A robot vehicle carries goods on a flat top. Measure forward from the drive axle and sideways from the centreline.

- The load is 670 kg, spread over the surface and slid on by hand. Sag is to stay under 3 mm.
- The top rests on two girder flanges from ±232 to ±288.5, and on cross flanges at 22 to 69 and 540 to 587.
- M6 nuts wait in these flanges at -227, 40 and 448 forward, ±251 sideways, and at 562, ±120.
- A cabinet wall stands at -275. The covers below follow an outline 580 wide that ends at 605, with 58 mm corner cuts of 9.5 mm radius.
- Every kilogram counts against the vehicle's mass; one person should lift the top off.
- Indoors; 100 a year.

The worst place is a strip that spans 464 mm between the girders, away from any cross flange. The spread load is 0.013 N/mm², so 8 mm plate sees 349 / 10.7 = 33 MPa and sags about 2.7 mm. In 5 mm steel it would sag 3.6 mm and weigh 20 kg; in 6061-T6 it weighs 11.

That thickness also lets M6 countersunk heads lie flush, so boxes slide over all eight screws. The plate is cut by laser, and a router rounds the upper edge to 4 mm where hands and boxes meet it. The edge at the cabinet stays square and stops 0.5 mm from the wall, so the joint is narrow.

The outline matches the covers below. Two plain 6.5 mm holes lie 69 mm forward, at ±251. Powder coating finishes it. A load on small feet would bend it more, so it needs a board under it.

The model, in CadQuery:

```python
"""Deck."""

import cadquery as cq

END, SIDE, CORNER = 605, 290, 58  # upper body: half length, half width, corner cut
SKIN = 1.5
SOFT_BEND = 8
DECK_T, DECK_EDGE = 8, 4
CABINET_X = -275
CLEAR = {2.5: 2.9, 3: 3.4, 4: 4.5, 5: 5.5, 6: 6.6, 8: 9, 10: 11}
BOTH = (-1, 1)

DECK_SCREWS = [(x, s * 251) for x in (-227, 40, 448) for s in BOTH] + [(562, s * 120) for s in BOTH]
DECK_HOLES = [(69, s * 251) for s in BOTH]

DECK_PLAN = [
    (CABINET_X + 0.5, -SIDE),
    (END - CORNER, -SIDE),
    (END, CORNER - SIDE),
    (END, SIDE - CORNER),
    (END - CORNER, SIDE),
    (CABINET_X + 0.5, SIDE),
]

deck = (
    cq.Workplane("XY")
    .polyline(DECK_PLAN)
    .close()
    .extrude(DECK_T)
    .edges("|Z")
    .edges("not <X")
    .fillet(SOFT_BEND + SKIN)
    .faces(">Z")
    .edges("not <X")
    .fillet(DECK_EDGE)
)

# Clearance holes for ISO 10642 heads, which lie flush with the deck
deck = (
    deck.faces(">Z")
    .workplane(origin=(0, 0, 0))
    .pushPoints(DECK_SCREWS)
    .cskHole(CLEAR[6], 2 * 1.12 * 6, 90)
)

deck = deck.faces(">Z").workplane(origin=(0, 0, 0)).pushPoints(DECK_HOLES).hole(6.5)

result = deck
```
